At the front of a welding torch's body, a live brass fitting sits inside a touchable metal shell, and something must fill the ring between them. Depths are from the shell's front face. The shell's bore is 31 mm. A dead steel neck tube, 19 mm across, enters to depth 22; the live fitting behind it is 18.5 mm across, from depth 26 to 44. An insulating sleeve with a 24.1 mm bore lines the shell from depth 27 on, and the live core's front face is at depth 44. A 4 mm metal pin from the shell reaches in to 12 mm from the axis at depth 32. The neck is drawn out and pushed back in service. Voltage is up to 40 V, with metal dust and heat from the weld. Yearly need is 1,500.

A plain ring ending where the sleeve begins would leave a straight crack at depth 27, from the live fitting to the shell. So the part has a spigot. It is 30.9 mm across down to depth 27, then 24 mm across down to depth 44, inside the sleeve. Dust must now travel 10 mm along the lap to the shell's pin, the nearest dead metal there.

The bore is 19.3 mm throughout. The neck tube passes with 0.3 mm of play, and the fitting with more, so the neck can be drawn without catching. A 0.6 mm chamfer at the front leads it in.

The spigot's wall is 2.35 mm, which phenolic laminate allows; the part is turned from laminate tube. It is bonded into the shell, with 0.1 mm on the diameter for the adhesive.

The model, in CadQuery:

```python
"""Neck cap."""

import cadquery as cq

BOND_GAP = 0.1
TUBE_PLAY = 0.3
NECK_D = 19
PLUG_Z = -26
PLUG_HEAD = 18
SHELL_BORE = 31
CORE_Z = PLUG_Z - PLUG_HEAD
CORE_D = 24
MOUNT_Z = -27
MOUNT_D = SHELL_BORE - BOND_GAP

mount = (
    cq.Workplane("XY")
    .circle(MOUNT_D / 2)
    .extrude(MOUNT_Z)
    .faces(">Z").edges().chamfer(0.5)
    .faces("<Z").edges().chamfer(0.3)
)

core = (
    cq.Workplane("XY")
    .workplane(offset=MOUNT_Z)
    .circle(CORE_D / 2)
    .extrude(CORE_Z - MOUNT_Z)
    .faces("<Z").edges().chamfer(0.5)
)

result = (
    mount.union(core)
    .faces(">Z").workplane(origin=(0, 0, 0))
    .hole(NECK_D + TUBE_PLAY)
    .faces(">Z").edges(cq.selectors.RadiusNthSelector(0)).chamfer(0.6)
    .faces("<Z").edges(cq.selectors.RadiusNthSelector(0)).chamfer(0.3)
)
```
